End fitting that joins a stranded copper cable to an aluminium clamp and carries its fault current. Datum: the clamp's contact face is z = 0; the cable lies toward +z.
- Clamp: a 5/8-11 UNC threaded boss, 25 mm long, with a 16.5 mm countersink in a machined face of 23 mm diameter.
- Behind the boss: a 3.5 mm lock washer and a 9.5 mm nut, tightened to 27 N m.
- Cable: 67.4 mm² of fine strands, 12.4 mm across.
- A rubber tube of 16.5 mm bore starts at z = 40 and must lap the fitting's end by at least 5 mm.
- Current: 27 kA for 0.25 s.
- The fitting must be held against turning with a spanner.
- Outdoors; 6,000 a year.

Copper ETP matches the cable and can be crimped. The fitting is turned from 22 mm bar, annealed at the barrel and tinned, because bare copper would corrode the aluminium.

The current's main path is the shoulder, 22 mm across and 4 mm thick. Outside the countersink it has 166 mm² of contact. The nut pulls with about 27/(0.2 × 0.0159) = 8.5 kN, which presses it at 51 MPa. A 12.8 mm neck, 4 mm long, lets the thread run out, so the shoulder seats fully. The stud is 41 mm long and passes the nut by 3 mm.

The barrel is 20 mm in diameter with a 13 mm bore for the strands. Two crimps, each 16 mm long, press it to a hexagon 16 mm across flats. Barrel and strands shrink from 249 to 222 mm², which closes all gaps, and the hexagon takes a 16 mm spanner. The end at z = 48 gives the rubber tube 8 mm of lap.

The part in CadQuery (millimetres):

```python
"""Ferrule."""

import math

import cadquery as cq

STUD_D = 15.875
FERRULE_D, FERRULE_L, STUD_L, STUD_NECK_D, STUD_NECK_L = 20, 48, 41, 12.8, 4
SHOULDER_D, SHOULDER_L = 22, 4  # the contact face, bedded in joint compound; the nut takes 27 N m
CRIMPS, CRIMP_L, CRIMP_AF = (7, 25), 16, 16  # the crimp's hexagon takes a 16 mm spanner
STRAND_HOLE = 13
STRAND_Z = 7
CRIMPED_D = 8.75


def turned(*profile):
    """A solid about z from the (radius, z) corners of its outside."""
    corners = [(0, profile[0][1]), *profile, (0, profile[-1][1])]
    return cq.Workplane("XZ").polyline(corners).close().revolve(360, (0, 0, 0), (0, 1, 0))


def ferrule_blank(length):
    r, shoulder, stud, neck = FERRULE_D / 2, SHOULDER_D / 2, STUD_D / 2, STUD_NECK_D / 2
    ferrule = turned((neck, -STUD_L), (stud, stud - neck - STUD_L), (stud, -STUD_NECK_L), (neck, -STUD_NECK_L), (neck, 0),
                     (shoulder, 0), (shoulder, SHOULDER_L), (r, SHOULDER_L + shoulder - r), (r, length - 1.5), (r - 1.5, length))
    bore = turned((0.01, STRAND_Z - 0.3 * STRAND_HOLE), (STRAND_HOLE / 2, STRAND_Z), (STRAND_HOLE / 2, length))
    return ferrule.cut(bore)


ferrule = ferrule_blank(FERRULE_L)
for z in CRIMPS:  # the hexagon die closes the barrel on the strands
    plane = cq.Workplane("XY", origin=(0, 0, z))
    barrel = plane.circle(FERRULE_D).extrude(CRIMP_L)
    crimp = plane.polygon(6, CRIMP_AF / math.cos(math.pi / 6)).circle(CRIMPED_D / 2).extrude(CRIMP_L)
    ferrule = ferrule.cut(barrel).union(crimp)

result = ferrule
```
